In each pole of a 200 A double-throw switch, one arm swings 70° between two fixed contacts. Datum is the hub's centre, with x toward the tips.

The arm turns on a Ø22 insulating hub, between cheeks 6.4 mm apart. A Ø13 coil spring across it at x = 24, 19 mm long in mid-swing, gives 8° of wipe either way and 84 N × 24 / 66 = 30.5 N at the tips. If a tip welds, the hub's rim (radius 15.9 to 20, behind the hub) must strike the arm after 13°.

Brazed on: 2 mm thick tips at x = 66, faces 9 mm either side of the centre line; 15 mm square irons on both flat sides at x = 50.5; a lead sleeve, x = 16 to 34, on an edge 22 mm off the line. Closing bends the arm with an estimated 90 MPa. Its end sweeps through steel plates notched to x = 75. 6,000 a year.

Brazing would leave pure copper soft, and this arm must still take about 90 MPa each time it closes. It is therefore chromium copper, laser-cut from 6 mm plate and silver plated. The thickness leaves 0.2 mm to each cheek.

The neck is 14 mm wide, which puts the 2 mm tips' faces 9 mm off the line. It carries 200 / (14 × 6) = 2.4 A/mm². The spring works in a window of 13.4 × 19 mm, so one spring serves both directions. Beside the window's corner, on the lead's side, 8.5 mm remain: at most 200 / (8.5 × 6) = 3.9 A/mm².

The eye is Ø31, just inside the hub's rim. Beside it the blade stands out 20 and 22 mm, and these heels take the rim's blow when a tip has welded. The wider side also seats the lead's sleeve. The bore is reamed to 22.2 mm. At 73 mm long, its corners clear the plates by 1.7 mm.

The model, in CadQuery:

```python
"""Contact arm. Turns on the carrier's hub; the spring in its window gives the wipe in both directions, and a heel stands out on each side of the eye.
Chromium copper keeps a yield of 200 MPa through the short brazes; closing bends the neck with 90 at most."""

import cadquery as cq

ARM_T, ARM_NECK, ARM_EYE, ARM_HEEL, ARM_REACH = 6, 14, 31, 20, 73
ARM_TAPER, ARM_BLEND = (33, 42), 5
ARM_PAD = (16, 22)  # where the lead's sleeve begins, and the face that it is brazed on
HUB = 22
ARM_BORE = HUB + 0.2
SPRING_R = 24
SPRING_WINDOW = (13.4, 19)
SPRING_CORNER = 0.3

eye, neck, pad = ARM_EYE / 2, ARM_NECK / 2, ARM_PAD[1]
blade = [(ARM_TAPER[0], -ARM_HEEL), (ARM_TAPER[1], -neck), (ARM_REACH, -neck), (ARM_REACH, neck), (ARM_TAPER[1], neck), (ARM_TAPER[0], pad), (0, pad)]

window = (
    cq.Workplane("XY")
    .box(*SPRING_WINDOW, ARM_T)
    .edges("|Z")
    .fillet(SPRING_CORNER)
    .translate((SPRING_R, 0, 0))
)

arm = (
    cq.Workplane("XY")
    .polyline([(0, -ARM_HEEL), *blade])
    .close()
    .extrude(ARM_T / 2, both=True)
    .edges("|Z")
    .edges("not(<X or >X)")
    .fillet(ARM_BLEND)
    .edges("|Z and (>X or (<X and >Y))")
    .fillet(1)
    .union(cq.Workplane("XY").circle(eye).extrude(ARM_T / 2, both=True))
    .cut(window)
    .faces(">Z")
    .workplane(origin=(0, 0, 0))
    .hole(ARM_BORE)
)

result = arm
```
